This piece holds the lower edge of a side window in a laboratory cabinet, from the chamber side.

The datum is the chamber-side face of the glass, where it meets a level steel sill. The lower edge of the glass is 2 mm above the sill. The sill reaches 76.5 mm into the chamber and is 545 mm long between two posts. The rear post is upright; the front one leans back over the sill by 5 degrees. In the sill are three 3.3 mm pilot holes for our usual 4.2 mm tapping screws with 8 mm heads. They lie 18 mm from the glass, at mid-length and 200 mm to each side.

A foam tape, 15 mm wide, 470 mm long and 1 mm thick, goes between your part and the glass and should lie wholly on the glass. Sealant carries the pane's weight; you only keep it from moving inward.

It is wiped with ethanol and lit by UV-C. 600 a year, one drawing for left and right.

Holding a pane along a straight sill takes one face on the glass and one on the sill, which is an angle. A stock aluminium section of 25 x 20 x 2 mm needs only sawing and drilling, and anodised it stands ethanol and UV-C without paint.

The 20 mm leg stands upright. Above the lower edge of the glass it offers 18 mm, enough for the 15 mm tape. The 25 mm leg lies on the sill, with three holes 17 mm from the heel; the 1 mm tape makes up the 18 mm to the glass. From the screw's head to the upright leg there is 11 mm, so a driver goes in straight.

The holes are 5.5 mm for 4.2 mm screws. The bead can thus be pushed 0.6 mm towards the glass before the screws are tightened.

A length of 535 mm leaves 5 mm at each end on the sill. At the top of the upright leg the leaning post takes nearly 2 mm of that. The holes are symmetrical about the middle, so one piece serves both sides.

The model, in OpenSCAD:

```openscad
// Sill bead. The origin is on the sill at the heel, at mid-length, 1 mm (the tape) from the glass.
// y runs into the chamber, z up.

$fn = 96;

SHEET = 1.5;  // casing sheet
BEND = 1.5;   // inside radius
CORNER = SHEET + BEND;
CLEAR = 5.5;
BEAD = [25, 20, 2];
SILL_BEAD_L = 535;
BEAD_SCREWS = [for (k = [-1:1]) [200 * k, 17]];

// Round holes through the sheet that lies at z = 0.
module holes(places, d, depth = 2 * CORNER) {
    for (p = places)
        translate(p)
            cylinder(d = d, h = depth, center = true);
}

module angle_bar(w, h, wall, length) {
    rotate([90, 0, 90])
        linear_extrude(height = length, center = true)
            union() {
                square([w, wall]);
                square([wall, h]);
            }
}

difference() {
    angle_bar(BEAD[0], BEAD[1], BEAD[2], SILL_BEAD_L);
    holes(BEAD_SCREWS, CLEAR);
}
```
